Behind this cover, at the back of a robot's tower, sit electronics that give off about 50 W and must be cooled without a fan, in rain. Measured from the tower's middle and the ground, its frame has M4 threads every 142 mm from 500 to 1,068 high, 21 mm inside the side walls, which stand 156 mm out at 470 and 129 at 1,097; the frame's opening is 207 mm wide at 930, where a standard 22 mm emergency stop may be struck with 100 N. Rain hoods 144 mm wide and 70 high and filter mats 174 × 56 mm are to be fitted over the air openings; 60 are needed a year.

A flat sheet is enough, since the frame supports it all round. I laser-cut it from 1.9 mm 5052, to which aluminium rain hoods can be welded. It is 612 mm high and stays 10 mm inside the walls.

Warm air rises, so there are two vents, centred at 560 and 1,020 mm. Each has eight slots of 56 × 4 mm, about 1,760 mm² in all. They cover 126 × 40 mm and so lie wholly under hood and filter. Two clinched standoffs beside each vent hold the mat.

The stop button has a 22.5 mm hole at 930. A 100 N blow there bends the 207 mm span: 5,175 N mm / 111 mm³ = 47 MPa. Ten 4.5 mm holes take the M4 screws that press the door on its seal.

The model, in build123d:

```python
"""Tower door."""

import math
from build123d import *

SKIN = 1.9
SHEET = 3.04
CLEAR = {3: 3.4, 4: 4.5, 5: 5.5, 6: 6.6, 8: 9.0}
STANDOFF_D = 7.1  # self-clinching, M4 and M5
DECK_Z = 470
TOWER_Y = 159
LEAN_Y = 2.5
DOOR_Z, DOOR_INSET, DOOR_LAP = (478, 1090), 10, 22
DOOR_SCREW_Z, DOOR_VENT_Z = range(500, 1070, 142), (560, 1020)
FILTER_SCREWS = [(-78, 0), (78, 0)]
DOWN = (Align.CENTER, Align.CENTER, Align.MAX)
CUT = Mode.SUBTRACT


def tan(degrees):
    return math.tan(math.radians(degrees))


def path(points, closed=True):
    """A wire through corners (x, y) or (x, y, radius)."""
    corners, edges, stops = [Vector(p[0], p[1]) for p in points], [], []
    for k, (p, at) in enumerate(zip(points, corners)):
        if len(p) < 3 or not p[2] or not closed and k in (0, len(points) - 1):
            stops.append((at, None, at))
            continue
        a, b = (corners[k - 1] - at).normalized(), (corners[(k + 1) % len(points)] - at).normalized()
        half = math.acos(a.dot(b)) / 2
        stops.append((at + a * (p[2] / math.tan(half)), at + (a + b).normalized() * (p[2] / math.sin(half) - p[2]), at + b * (p[2] / math.tan(half))))
    for k, (start, middle, end) in enumerate(stops):
        if middle is not None:
            edges.append(Edge.make_three_point_arc(start, middle, end))
        onward = stops[(k + 1) % len(stops)][0]
        if (closed or k + 1 < len(stops)) and (onward - end).length > 1e-6:
            edges.append(Edge.make_line(end, onward))
    return Wire(edges)


def outline(points, plane=Plane.XY):
    """The face inside those corners, looking along the plane's normal."""
    face = Face(path(points))
    return plane * (face if face.normal_at().Z > 0 else -face)


def mirrored(half):
    """A whole outline from its half at x >= 0."""
    return [*half, *[(-p[0], *p[1:]) for p in reversed(half) if p[0]]]


def level(z, up=1):
    """A level plane; seen from below, its y is turned round."""
    return Plane((0, 0, z), (1, 0, 0), (0, 0, up))


def holes(plane, spots, d, depth):
    with Locations(plane), Locations(*spots):
        Cylinder(d / 2, depth, align=DOWN, mode=CUT)


def tower_y(z):
    return TOWER_Y - (z - DECK_Z) * tan(LEAN_Y)


def inner_y(z):
    """Up to the side walls, less the gap for the weld."""
    return tower_y(z) - SHEET - 0.15


def door_outline(inset):
    low, high = DOOR_Z[0] + inset, DOOR_Z[1] - inset
    return mirrored([(inner_y(z) - DOOR_INSET - inset, z, 8) for z in (low, high)])


DOOR_SCREWS = [(s * round(inner_y(z) - DOOR_INSET - DOOR_LAP / 2), z) for z in DOOR_SCREW_Z for s in (-1, 1)]
REAR_STOP_Z = 930


def vent(z):
    with BuildSketch(mode=Mode.PRIVATE) as slots:
        with Locations((0, z)), GridLocations(70, 12, 2, 4):
            SlotOverall(56, 4)
    return slots.sketch


with BuildPart() as p:
    extrude(outline(door_outline(0)), SKIN)
    holes(level(SKIN), DOOR_SCREWS, CLEAR[4], SKIN)
    holes(level(SKIN), [(0, REAR_STOP_Z)], 22.5, SKIN)
    for z in DOOR_VENT_Z:  # air in below the computer and out above it
        extrude(vent(z), SKIN, mode=CUT)
        holes(level(SKIN), [(x, z + y) for x, y in FILTER_SCREWS], STANDOFF_D, SKIN)

result = p.part
```
